- Sheet for both ends of a stator tooth's pack, where a plastic insulator must sink in. Datum: the motor's axis, with the tooth along x.
- Twelve teeth form a ring, 76.09 outside and 43 in the bore, joined at ±15°. They slide together endwise and must key into each other. A weld runs down each joint's back and must stay inside the circle.
- Middle sheets: 0.5 thick, tooth 6 wide, slot floor at x = 33.2.
- Insulator: an apron 0.8 thick and 2.8 long covers the tooth's sides and the slot floor. It must not stand out past the middle sheets. Six sheets make each end.
- Sheets lock by pegs, 1.5 wide, at x = 26 and 33.5.
- A 2 mm pin reaches in to radius 36.4 at the middle of the back.
- Eleven a tooth, 6.6 million a year. The twelfth, last at the rear, is a sheet of its own: the same outline, with holes in place of the pegs.

The apron decides the outline: I set the slot's walls back by 0.85 mm, so 0.8 mm of plastic fits in flush with the middle sheets, with 0.05 mm to spare. Six sheets make a step 3 mm deep for its 2.8 mm.

The tooth narrows to 4.3 mm here. With twelve such sheets in ninety, the mean width over the pack only falls from 6 to 5.77 mm, a small loss of iron.

Everything at the joint and the back must line up with the rest of the pack. A round tongue of 0.5 mm radius, centred at radius 36.4, enters the neighbour's groove with 0.02 mm of play. The set-back slot floor decides its size and place: a tongue of 0.7 mm radius at radius 36.2 would leave a lip only 0.23 mm wide between slot and groove at the joint, less than half the sheet's thickness, which the die would bend or tear. This one leaves about 0.6 mm of steel on either side of the groove. Since the teeth slide together endwise, every sheet of the pack needs the same tongue and groove, and I've asked the designers of the middle sheet and of the last sheet for them. No die should be made until both sheets have them, since a tongue of 0.7 mm radius can't enter this groove. Notches of 0.5 mm at the joint's outer edge keep the weld below the circle. The back groove, 2.2 mm wide with its floor at radius 36.3, takes the pin.

The sheet is stamped from 0.5 mm M400-50A, and its pegs stand 0.25 mm high.

CAD program (CadQuery, mm):

```python
"""Stator end lamination. At both ends of a pack the slot is wider, for the insulator's apron."""

from math import cos, degrees, radians, sin, sqrt, tan
import cadquery as cq

EDGE_BREAK = 0.3
STATOR_BORE = 76
TEETH = 12
SHEET = 0.5
TOOTH_STEP = 360 / TEETH
SHRINK_FIT = 0.09  # the housing goes on at 170 C; ring and bore are held close, so that it still grips at 100 C
STATOR_OD, STATOR_ID, TOOTH_W, SLOT_FLOOR, SHOE_ROOT, SHOE_L, SHOE_ANGLE, SLOT_R = STATOR_BORE + SHRINK_FIT, 43, 6, 33.2, 23.2, 1.9, 60, 0.5
TONGUE_ON, TONGUE_R, TONGUE_PLAY, SEAM_NOTCH = 36.4, 0.5, 0.02, 0.5  # the groove leaves 0.6 of steel to the slot and to the notch; the same in every sheet of the pack
BACK_GROOVE_W = 2.2
BACK_GROOVE_FLOOR = 36.3
LOCK_D, LOCK_H, TOOTH_LOCKS = 1.5, 0.25, [(26, 0), (33.5, 0)]  # half-sheared pegs that lock the sheets to a pack in the die
END_STEP = 0.85
BASE = (True, True, False)


def polar(r, angle):
    return r * cos(radians(angle)), r * sin(radians(angle))


def lean(height, angle):
    return height * tan(radians(angle))


def tooth(step=0):
    """One tooth with its piece of the yoke, along x, with the slot's walls set back by step. A tongue on one side takes the neighbour's groove,
    a notch at each joint takes the weld, and the groove in its back takes the winder's chuck and the housing's pin."""
    half, floor, back, joint = TOOTH_W / 2 - step, SLOT_FLOOR + step, STATOR_OD / 2, TOOTH_STEP / 2
    root = SHOE_ROOT - lean(step, SHOE_ANGLE / 2)
    shoe = (root - SHOE_L * cos(radians(SHOE_ANGLE)), half + SHOE_L * sin(radians(SHOE_ANGLE)))
    side = [(sqrt((STATOR_ID / 2) ** 2 - shoe[1] ** 2), shoe[1]), shoe, (root, half), (floor, half), (floor, lean(floor, joint)),
            polar(back - SEAM_NOTCH, joint), polar(back, joint - degrees(SEAM_NOTCH / back))]
    other = [(x, -y) for x, y in side]
    body = (
        cq.Workplane("XY")
        .moveTo(*side[0])
        .polyline(side[1:], includeCurrent=True)
        .threePointArc((back, 0), other[-1])
        .polyline(other[-2::-1], includeCurrent=True)
        .threePointArc((STATOR_ID / 2, 0), side[0])
        .close()
        .extrude(SHEET)
        .edges("|Z")
        .filter(lambda e: abs(abs(e.Center().y) - half) < 0.01)
        .fillet(SLOT_R)
    )
    tongue = cq.Workplane("XY").moveTo(*polar(TONGUE_ON, joint)).circle(TONGUE_R).extrude(SHEET)
    groove = cq.Workplane("XY").moveTo(*polar(TONGUE_ON, -joint)).circle(TONGUE_R + TONGUE_PLAY).extrude(SHEET)
    back_groove = (
        cq.Workplane("XY")
        .box(2 * (back - BACK_GROOVE_FLOOR), BACK_GROOVE_W, SHEET, centered=BASE)
        .edges("|Z")
        .fillet(EDGE_BREAK)
        .translate((back, 0, 0))
    )
    return body.union(tongue).cut(groove).cut(back_groove)


spots = TOOTH_LOCKS

pegs = cq.Workplane("XY").pushPoints(spots).circle(LOCK_D / 2).extrude(SHEET + LOCK_H)
hollows = cq.Workplane("XY").pushPoints(spots).circle(LOCK_D / 2).extrude(LOCK_H)
sheet = tooth(END_STEP).union(pegs).cut(hollows)

result = sheet
```
